The tilting part of a robot's wrist hangs in a fork and hides the last motor. Origin at the middle of the tilt axis; x along it, y toward the tool.

- Left pivot: 36 mm pilot, 4 mm long, its end seated at x = −37; six M4 on 28 mm, the first on the y line; two 4 mm pins on the same circle at ±z.
- Right pivot: same pilot, its end seated at x = 37; four M3 on 29 mm at 45°; a 22 mm way for the motor's plug.
- Front, y = 46: an 88 × 96 mm drive housing with M5 screws at x ±35.5, z ±39.5, and 4 mm pins at (−37, 24) and (37, −24).
- The motor, 42 mm square, reaches back to y = −52.
- Fork cheeks at x = −46.5 and 45. Behind, nothing may pass 86 mm radius.

Peak tilt torque is 40 N m, through the left pivot. Keep it light. 300 a year.

A light closed cup, open only toward the tool, suits A356 sand cast round one core. The mouth and both pivots are then milled.

Outside it is 86 × 94 mm at the mouth and ends at y = −70. Draft of 1.2° narrows it backward, so its rear corners swing at about 82 mm. The room inside is 60 × 78 mm at the mouth and reaches y = −62, which gives the motor 10 mm behind.

The side walls are 13 mm thick because of the pivots. After the pilot is bored to x = 37, about 8.7 mm is left for thread, over two diameters of an M4. Top and bottom carry no pivots and are 8 mm at the mouth.

Six M4 screws at 4 kN each hold 6 × 4,000 × 0.12 × 0.014 = 40 N m by friction, just the peak, so the two pins are a needed reserve. The 22 mm hole in the right wall lets the plug go straight into the motor.

The part in build123d (millimetres):

```python
"""Wrist body."""

import math
from functools import cache
from typing import NamedTuple
from build123d import *

class Holes(NamedTuple):
    """Holes entered from one side at one level. kind: drilled, reamed, tapped, tapped through, milled or bored."""
    side: str
    level: float
    at: list
    d: float
    depth: float
    kind: str = "drilled"


class Pocket(NamedTuple):
    """What a cutter clears inside an outline, from one side, between two levels. kind: pocket, face if it is open all round, or groove if it only follows the outline."""
    side: str
    top: float
    floor: float
    outline: list
    kind: str = "pocket"


def polar(radius, angle, centre=(0, 0)):
    return centre[0] + radius * math.cos(math.radians(angle)), centre[1] + radius * math.sin(math.radians(angle))


def circle_of(pcd, count, first=0, centre=(0, 0)):
    return [polar(pcd / 2, first + 360 * k / count, centre) for k in range(count)]


def grid(across, up):
    return [(a, b) for a in across for b in up]


def rectangle(a0, a1, b0, b1, radius=0):
    return [(a0, b0, radius), (a1, b0, radius), (a1, b1, radius), (a0, b1, radius)]


STOCK = 3
DRAFT = 1.2
LEAD_IN = 0.8
PITCH = {3: 0.5, 4: 0.7, 5: 0.8, 6: 1, 8: 1.25, 10: 1.5, 12: 1.75, 16: 2}
GROOVE = 2.5
PIVOT_PILOT = 36
PIVOT_SEAT = 37
PIVOT_FACE = 41
PIVOT_SCREWS = circle_of(29, 4, 45)
J5_WHEEL_SCREWS, J5_WHEEL_DOWELS = circle_of(28, 6), circle_of(28, 2, 90)
WRIST, WRIST_FRONT, WRIST_REAR = rectangle(-43, 43, -47, 47, 6), 46, -70
WRIST_ROOM, WRIST_ROOM_FLOOR = rectangle(-30, 30, -39, 39, 12), -62
J6_PLATE_SCREWS, J6_DOWELS, J6_DOWEL_DEPTH = grid((-35.5, 35.5), (-39.5, 39.5)), [(-37, 24), (37, -24)], 7
WAYS = {"+X": (1, 0, 0), "-X": (-1, 0, 0), "+Y": (0, 1, 0), "-Y": (0, -1, 0), "+Z": (0, 0, 1), "-Z": (0, 0, -1)}


def point(side, level, at=(0, 0)):
    """The point at that level along the side's axis; at gives the other two coordinates in the order x, y, z."""
    axis = "XYZ".index(side[-1])
    return Vector(*at[:axis], level, *at[axis:])


def outward(side):
    return 1 if side[0] == "+" else -1


def seat(side, level, at=(0, 0), turn=0):
    """A place whose z points out of that side."""
    return Plane(point(side, level, at), (0, 1, 0) if side[1] == "X" else (1, 0, 0), WAYS[side]).location * Rot(0, 0, turn)


def across(axis, level):
    return {"X": Plane.YZ.offset(level), "Y": Plane.XZ.offset(-level), "Z": Plane.XY.offset(level)}[axis]


def rounded(corners):
    """A face from corners (a, b) or (a, b, radius)."""
    turns = sum(p[0] * q[1] - q[0] * p[1] for p, q in zip(corners, [*corners[1:], corners[0]]))
    corners = list(corners if turns > 0 else reversed(corners))
    edges, ends = [], []
    for before, here, after in zip([corners[-1], *corners], corners, [*corners[1:], corners[0]]):
        corner, radius = Vector(here[:2]), here[2] if len(here) > 2 else 0
        back, on = (Vector(before[:2]) - corner).normalized(), (Vector(after[:2]) - corner).normalized()
        half = math.radians(back.get_angle(on)) / 2
        reach = radius / math.tan(half)
        ends.append((corner + back * reach, corner + on * reach))
        if radius:
            edges.append(Edge.make_three_point_arc(ends[-1][0], corner + (back + on).normalized() * (radius / math.sin(half) - radius), ends[-1][1]))
    edges += [Edge.make_line(a[1], b[0]) for a, b in zip(ends, [*ends[1:], ends[0]]) if (a[1] - b[0]).length > 1e-6]
    face = Face(Wire(edges))
    return face if face.normal_at().Z > 0 else -face


def prism(shape, axis, start, end, taper=0, mode=Mode.ADD):
    """Extrudes a face or a list of corners along an axis, from one level to another."""
    face = across(axis, start) * (rounded(shape) if isinstance(shape, list) else shape)
    way = Vector(WAYS["+" + axis]) * math.copysign(1, end - start)
    faces = [f if f.normal_at().dot(way) > 0 else -f for f in face.faces()]
    return extrude(faces, amount=abs(end - start), taper=taper, mode=mode)


def spun(corners, mode=Mode.ADD):
    """Revolves corners (r, z) about z."""
    return revolve(Plane.XZ * rounded(corners), Axis.Z, mode=mode)


def tapped(side, level, at, d, engaged):
    """Blind threads for screws that go in so far."""
    return Holes(side, level, at, d, engaged + 2 * PITCH[d], "tapped")


def band(face, width):
    return Face(face.outer_wire().offset_2d(width / 2), [face.outer_wire().offset_2d(-width / 2)])


def hole_shape(holes):
    """One hole, its mouth on z = 0: a tap's hole goes on at the core size, a bored seat has a lead-in."""
    r, depth = holes.d / 2, holes.depth
    corners = [(0, 0), (r, 0), (r, -depth), (0, -depth)]
    if holes.kind == "tapped":
        core, below = r - PITCH[holes.d] / 2, depth + 2 * PITCH[holes.d]
        corners[3:] = [(core, -depth), (core, -below), (0, -below)]
    if holes.kind == "bored":
        corners[1:2] = [(r + LEAD_IN, 0), (r, -LEAD_IN)]
    with BuildPart() as hole:
        spun(corners)
    return hole.part


def machine(cuts):
    """Takes faces, pockets and holes out of the part that is being built."""
    for cut in cuts:
        if isinstance(cut, Pocket):
            prism(band(cut.outline, GROOVE) if cut.kind == "groove" else cut.outline, cut.side[1], cut.top, cut.floor, mode=Mode.SUBTRACT)
        else:
            hole = hole_shape(cut)
            add([seat(cut.side, cut.level, at) * hole for at in cut.at], mode=Mode.SUBTRACT)


@cache
def wrist_room():
    with BuildPart() as room:
        prism(WRIST_ROOM, "Y", WRIST_FRONT + STOCK, WRIST_ROOM_FLOOR, 2)
        fillet(room.edges().group_by(Axis.Y)[0], 4)
    return room.part


@cache
def wrist_casting():
    with BuildPart() as wrist:
        prism(WRIST, "Y", WRIST_FRONT + STOCK, WRIST_REAR, DRAFT)  # the sides have draft
        fillet(wrist.edges().group_by(Axis.Y)[0], 3)
        add(wrist_room(), mode=Mode.SUBTRACT)
    return wrist.part


WRIST_SIDE = 43
WRIST_CUTS = [
    Pocket("+Y", WRIST_FRONT + STOCK, WRIST_FRONT, rectangle(-50, 50, -54, 54), "face"),
    tapped("+Y", WRIST_FRONT, J6_PLATE_SCREWS, 5, 12),
    Holes("+Y", WRIST_FRONT, J6_DOWELS, 4, J6_DOWEL_DEPTH, "reamed"),
    *(Holes(side, outward(side) * WRIST_SIDE, [(0, 0)], 46, WRIST_SIDE - PIVOT_FACE, "milled") for side in ("+X", "-X")),
    *(Holes(side, outward(side) * PIVOT_FACE, [(0, 0)], PIVOT_PILOT, PIVOT_FACE - PIVOT_SEAT, "bored") for side in ("+X", "-X")),
    Holes("+X", PIVOT_SEAT, [(0, 0)], 22, 10, "milled"),
    Holes("+X", PIVOT_SEAT, PIVOT_SCREWS, 3, 10, "tapped through"),
    Holes("-X", -PIVOT_SEAT, J5_WHEEL_SCREWS, 4, 10, "tapped through"),
    Holes("-X", -PIVOT_SEAT, J5_WHEEL_DOWELS, 4, 10, "reamed"),
]
blank = wrist_casting()
cuts = WRIST_CUTS

with BuildPart() as piece:
    add(blank)
    machine(cuts)

result = piece.part
```
